A yard robot carries exchangeable attachments on a frame that tilts ±10 degrees. This is that frame. Datum: x from the middle, y from the drive axle (minus toward the nose), z from the ground.

- Pivot axis along x at y = −208, z = 385; bushes seat in 18 mm bores. Fixed cheeks stand at x = ±164, and a finger's 25 mm must stay free beside them.
- Front face at y = −244. It carries guide pins at x = ±90, z = 318 (14 mm holes), and four 20 mm rubber feet at x = ±115, z = 230 and 386.
- Actuator bracket behind it: M6 screws at x = ±16, z = 291; thrust along y, 1,200 N when driving and 2,500 N held at rest.
- Connector nose, 44 × 18 mm, at z = 362; M4 press nuts at x = ±32.
- The body's lid edge stands at y = −173, z = 247 to 255.
- Outdoors. 1,000 a year.

The frame needs a flat face for pins, feet and connector, and two arms back to the pivot. One U bent from 4 mm S355 gives both without a weld between them, and laser cutting needs no tool. It is 278 mm wide, which leaves 25 mm to each fixed cheek.

The thrust acts 94 mm below the pivot, so the channel bends with at most 235 N m. With lower cheeks 21 mm deep its section modulus is about 1,015 mm³, which gives 232 MPa. The face also bends between the cheeks, whose free rear edges can't clamp its ends: on a 100 mm strip, 2,500 × 270 / 4 / 267 = 632 MPa. S355 covers the first but not the second: alone, the face would yield under the held load. So a 20 × 6 mm steel bar is welded on edge behind it from cheek to cheek at z = 268, just under the actuator's bracket; its front corners are cut off to clear the bends. Strip and bar together have a section modulus of about 927 mm³, which gives 182 MPa. The thrust acts 20 mm above the bar's upper side; spread from the 45 mm bracket over 85 mm of face, it bends the plate there with 2,500 × 20 / 227 = 220 MPa. S355 covers both; the held load is still to be tested.

The cheeks are 55 mm deep at the pivot and only 21 mm lower down. At full depth they would swing into the lid's edge at 10 degrees of tilt. Cheeks of 26 mm would bring the channel's stress down to 153 MPa, but they would close to 20.5 mm from that edge, and a finger needs 25 mm; 21 mm leaves 25.5 mm. The bar stands out 3 mm behind the lower cheeks and stays 27.7 mm from the lid's edge. About 10 mm of steel is left round each pivot bore. The two bores are reamed in line after bending and welding, since bending alone wouldn't line them up.

The part in build123d (millimetres), with its bar welded in:

```python
"""Hitch."""

import math
from build123d import *

PIVOT_Y = -208
PIVOT_Z = 385
SIDES = (1, -1)
SHEET = 3
PLATE_T = 4
GASKET_T = 3
SQUEEZE = 1
RIM_Z = 250
LID_Z = RIM_Z + GASKET_T - SQUEEZE
LID_TOP = LID_Z + SHEET
CLEVIS_EYE = 36
CLEVIS_SCREW = 16
HITCH_X = 139
HITCH_Y = -244
HITCH_Z = (215, 400)
RAM_Z = LID_TOP + CLEVIS_EYE
PIN_X, PIN_Z, PLUG_Z, PLUG_SCREW = 90, 318, 362, 32
BAR, BAR_Z, BAR_CUT = (20, 6), 268, 5  # the bar behind the face: depth and thickness, height, cut of its front corners


def outline(points, plane=Plane.XY):
    """A face through corners (u, v) or (u, v, radius)."""
    face = Face(Wire.make_polygon([(p[0], p[1]) for p in points]))
    for u, v, *r in points:
        if r and r[0]:
            face = face.fillet_2d(r[0], [min(face.vertices(), key=lambda c: math.hypot(c.X - u, c.Y - v))])
    return plane * (face if face.normal_at().Z > 0 else -face)


def across(x):
    return Plane.YZ.offset(x)


def facing(y):
    """Sketch x and z at y; it extrudes toward the nose."""
    return Plane.XZ.offset(-y)


def level(z):
    return Plane.XY.offset(z)


def bent(points, thickness, plane, radius=None):
    """The section of a bent sheet along its middle line; a corner's third number is its own inside radius."""
    ways = [Vector(b[0] - a[0], b[1] - a[1]).normalized() for a, b in zip(points, points[1:])]
    faces = [[], []]
    for p, a, b in zip(points, [ways[0], *ways], [*ways, ways[-1]]):
        turn, inside = a.cross(b).Z, p[2] if len(p) > 2 else radius or thickness
        mitre = Vector(-a.Y - b.Y, a.X + b.X) * (thickness / 2 / (1 + a.dot(b)))
        for face, s in zip(faces, SIDES):
            face.append((p[0] + s * mitre.X, p[1] + s * mitre.Y, (inside + thickness * (s * turn < 0)) * (abs(turn) > 1e-6)))
    return outline(faces[0] + faces[1][::-1], plane)


def pierce(plane, spots, d, depth=12):
    """Round holes through what lies within `depth` of a plane."""
    return [Solid.make_cylinder(d / 2, 2 * depth, Plane(plane.from_local_coords((u, v, -depth)), z_dir=plane.z_dir)) for u, v in spots]


def rectangle(width, height, radius, plane, u=0, v=0):
    return outline([(u + s * width / 2, v + t * height / 2, radius) for s, t in ((-1, -1), (1, -1), (1, 1), (-1, 1))], plane)


CLINCH_HOLE = {3: 4.2, 4: 5.4}

x, y = HITCH_X - PLATE_T / 2, HITCH_Y + PLATE_T / 2
with BuildPart() as part:
    extrude(bent([(-x, -180), (-x, y), (x, y), (x, -180)], PLATE_T, level(HITCH_Z[0])), amount=HITCH_Z[1] - HITCH_Z[0] + 10, dir=(0, 0, 1))
    cheek = [(HITCH_Y - 1, HITCH_Z[0]), (HITCH_Y + 21, HITCH_Z[0], 6), (HITCH_Y + 21, 310, 30), (PIVOT_Y + 19, 360, 20), (PIVOT_Y + 19, HITCH_Z[1] + 4, 14), (HITCH_Y - 1, HITCH_Z[1] + 4)]
    extrude(outline(cheek, across(0)), amount=200, both=True, mode=Mode.INTERSECT)
    # welded on edge from cheek to cheek, the bar keeps the face from yielding; its cut corners clear the bends
    end, front = HITCH_X - PLATE_T, HITCH_Y + PLATE_T
    bar = [(-end, front + BAR_CUT), (BAR_CUT - end, front), (end - BAR_CUT, front), (end, front + BAR_CUT), (end, front + BAR[0]), (-end, front + BAR[0])]
    extrude(outline(bar, level(BAR_Z - BAR[1] / 2)), amount=BAR[1], dir=(0, 0, 1))
    extrude(rectangle(46, 20, 3, facing(y), 0, PLUG_Z), amount=5, both=True, mode=Mode.SUBTRACT)
    for spots, d in (([(s * PIN_X, PIN_Z) for s in SIDES], 14), ([(s * CLEVIS_SCREW, RAM_Z) for s in SIDES], 6.6), ([(s * PLUG_SCREW, PLUG_Z) for s in SIDES], CLINCH_HOLE[4])):
        add(pierce(facing(y), spots, d), mode=Mode.SUBTRACT)
    add(pierce(across(0), [(PIVOT_Y, PIVOT_Z)], 18, 200), mode=Mode.SUBTRACT)

result = part.part
```
